The lit sign on top of a vending machine has a front and a back plate of opal acrylic, each 5 mm thick. This part joins them, makes room for the lamps and closes the edge.

Datum: machine centre line, door top. Points are x/z/corner radius, mm.
- Plate outline: 481/6/35, 481/262/35, 58/266, 40/316/35, -15/331/30, -45/322, -58/366/18, -100/356, -152/348, -180/368/20, -206/350, -232/400/15, -284/394/12, -298/374, -354/374/10, -366/348, -420/374/100, -486/388/14, -512/294/14, -442/276, -446/256, -486/280/14, -520/248/10, -512/224, -562/248/45, -618/198/45, -574/130, -584/98/12, -516/58, -530/2/14, -420/32, -400/6.
- The front plate is bonded on for good. The back comes off by M4 screws at -350/13, 0/13, 380/13, 473/130, 260/256, -92/339, -330/360, -470/252, -480/39; they reach 9 mm in.
- Two lamp bars, 880 x 12 x 3, lie centred at z = 120 and 200.
- The edge should glow. 1,200 a year.

The edge has to glow like the plates, and a bonded joint must not be strained by heat. So the frame is the same opal acrylic, routed in one piece from 20 mm cast sheet. Bending and joining strips round 32 corners would take far more labour.

Twenty millimetres puts the 3 mm lamps 17 mm behind the front plate, which softens their light, and gives depth for threads.

Outside it follows the plates, except that no corner is sharper than the router's 5 mm radius. The notch above -486/280 narrows to 9.5 mm, too tight for a 10 mm cutter, so an 8 mm one cuts it. Inside, one large opening takes both lamp bars. The border is 14 mm wide along the bottom and 16 mm at the right, so the screws at z = 13 sit in its middle. At the notch at -206/350 the opening's corner stands back at -220/335, which leaves a wall of 19 mm. With that corner at -190/335 the wall would be only 3.3 mm, which can crack in handling and would glow brighter than the rest. The thinnest wall is now 10 mm, at the notch at -45/322.

Nine M4 threads are cut from behind, 11 mm deep for the screws' 9 mm. They are blind, so nothing shows through the front.

The model, in build123d:

```python
"""Header frame, laid flat: X is the brief's x, Y its z, and Z runs forward from the face that meets the back plate.

The lists give heights above the floor, where the door's top is at 1910.
"""

from build123d import *

UP = (0, 0, 1)
DOWN = (0, 0, -1)
LEFT = (-1, 0, 0)
RIGHT = (1, 0, 0)
BACK = (0, 1, 0)
CUT = Mode.SUBTRACT
PITCH = {3: 0.5, 4: 0.7, 5: 0.8, 6: 1, 8: 1.25}
HEIGHT = 1940
FACE_H = 1860
MID_Z = HEIGHT - FACE_H / 2
DOOR_H = 1800
HEADER_FRAME = 20
ROUTER_R = 5
HEADER = [(481, 1916, 35), (481, 2172, 35), (58, 2176), (40, 2226, 35), (-15, 2241, 30), (-45, 2232), (-58, 2276, 18), (-100, 2266),
          (-152, 2258), (-180, 2278, 20), (-206, 2260), (-232, 2310, 15), (-284, 2304, 12), (-298, 2284), (-354, 2284, 10), (-366, 2258),
          (-420, 2284, 100), (-486, 2298, 14), (-512, 2204, 14), (-442, 2186), (-446, 2166), (-486, 2190, 14), (-520, 2158, 10), (-512, 2134),
          (-562, 2158, 45), (-618, 2108, 45), (-574, 2040), (-584, 2008, 12), (-516, 1968), (-530, 1912, 14), (-420, 1942), (-400, 1916)]
HEADER_ROOM = [(465, 1930, 22), (465, 2156, 22), (45, 2160), (25, 2215, 20), (-220, 2245), (-245, 2290, 10), (-365, 2240), (-478, 2280, 6),
               (-492, 2216, 4), (-422, 2198), (-432, 2142), (-510, 2114), (-560, 2138, 25), (-596, 2104, 25), (-556, 2044), (-562, 2014, 6),
               (-498, 1976), (-400, 1960), (-390, 1930)]
HEADER_SCREWS = [(-350, 1923), (0, 1923), (380, 1923), (473, 2040), (260, 2166), (-92, 2249), (-330, 2270), (-470, 2162), (-480, 1949)]  # from behind


def at(x, y, z, way=UP, across=None):
    """A place whose own Z points that way, and whose own X points across."""
    return Plane((x, y, z), across or (BACK if way in (LEFT, RIGHT) else RIGHT), way).location


def outline(corners):
    """A sketch through corners (x, y), or (x, y, radius) where they are round."""
    with BuildSketch() as sketch:
        Polygon(*(c[:2] for c in corners), align=None)
        for x, y, radius in (c for c in corners if len(c) == 3):
            fillet(sketch.vertices().sort_by_distance((x, y, 0))[0], radius)
    return sketch.sketch


def holes(plane, points, d, depth):
    """Holes that go down from the plane."""
    with BuildSketch(plane) as circles:
        with Locations(*points):
            Circle(d / 2)
    extrude(circles.sketch, amount=-depth, mode=CUT)


def tapped(plane, points, d, depth):
    """Blind threads, drilled three pitches deeper."""
    holes(plane, points, d, depth)
    holes(plane, points, d - PITCH[d], depth + 3 * PITCH[d])


def moved(corners, x, z):
    return [(c[0] - x, c[1] - z, *c[2:]) for c in corners]


HEADER_Z = MID_Z + DOOR_H / 2
FRAME_HOLES = moved(HEADER_SCREWS, 0, HEADER_Z)


def sign(corners):
    return outline(moved(corners, 0, HEADER_Z))


def routed(corners):  # no corner is sharper than the router leaves it
    return [(x, y, max((ROUTER_R, *radius))) for x, y, *radius in corners]


with BuildPart() as frame:
    with BuildSketch():
        add(sign(routed(HEADER)))
        add(sign(routed(HEADER_ROOM)), mode=CUT)  # room for the lamps
    extrude(amount=HEADER_FRAME)
    tapped(Plane(at(0, 0, 0, DOWN)), [(x, -z) for x, z in FRAME_HOLES], 4, 11)

result = frame.part
```
